Inside a sealed drone hull, a 38 × 46 mm speed controller loses 8 W in hover and up to 40 W in bursts, and this part gives that heat to a fan's air. The controller hangs under it on four M3 screws on a 30.5 mm square, whose 5.5 mm nuts lie on top; four 5.5 mm hexagonal pillars with M3 threads, on a 48 mm square about the same centre, carry it from above. A 40 mm fan, 10 mm high and turned by 45°, sits on top with two M3 screws 22.6 mm either side of the centre. Part and fan share the 37 mm from the part's underside up to the next board. Twelve a year.

Heat has to spread sideways and then meet moving air, so this is a finned aluminium plate, milled from bar and drilled. A stock profile can't be counted on to have gaps where these fasteners need them, and twelve a year don't pay for a die. The narrowest gaps, 3.4 mm wide and 12 mm deep, pass a 3 mm cutter.

The base is 56 × 56 × 2 mm and overlaps the controller on every side. Eight fins, 1.2 mm thick and 12 mm high, carry the fan directly and leave 13 mm above it for air to enter.

The fins' spacing follows the fasteners. Gaps of 5.8 mm take the controller's nuts and keep them from turning. The strips outside the last fins take the pillars, and the 4 mm gap in the middle passes the fan's screws. At an estimated 1.7 K/W, hover heats the plate 14 K above the air. It is tumbled after drilling, so that no edge cuts a lead.

CAD program (OpenSCAD, mm):

```openscad
// Heat spreader.

$fn = 96;

M3_CLEAR = 3.4;
PILLAR_XY = 24;
SPREADER_SIZE = 56;
SPREADER_T = 2;
FIN_YS = [2.6, 7.2, 11.8, 18.8];   // the wide gaps hold the controller's nuts
FIN_T = 1.2;
FIN_H = 12;
FAN_HOLES = 32;
FC_HOLES = 30.5;
CORNERS = [[1, -1], [1, 1], [-1, 1], [-1, -1]];
PILLARS = CORNERS * PILLAR_XY;
DAMPERS = CORNERS * FC_HOLES / 2;   // the speed controller's four screws
FAN_SCREWS = [for (s = [-1, 1]) [s * FAN_HOLES / sqrt(2), 0]];
SPREADER_HOLES = concat(PILLARS, DAMPERS, FAN_SCREWS);

eps = 0.01;

// The finned section, in (y, z)
module spreader_section() {
    translate([-SPREADER_SIZE / 2, 0])
        square([SPREADER_SIZE, SPREADER_T]);
    for (y = FIN_YS, s = [-1, 1])
        translate([s * y - FIN_T / 2, 0])
            square([FIN_T, SPREADER_T + FIN_H]);
}

module spreader() {
    difference() {
        rotate([90, 0, 90])
            linear_extrude(height = SPREADER_SIZE, center = true)
                spreader_section();
        for (p = SPREADER_HOLES)
            translate([p[0], p[1], -eps])
                cylinder(d = M3_CLEAR, h = SPREADER_T + FIN_H + 2 * eps);
    }
}

spreader();
```
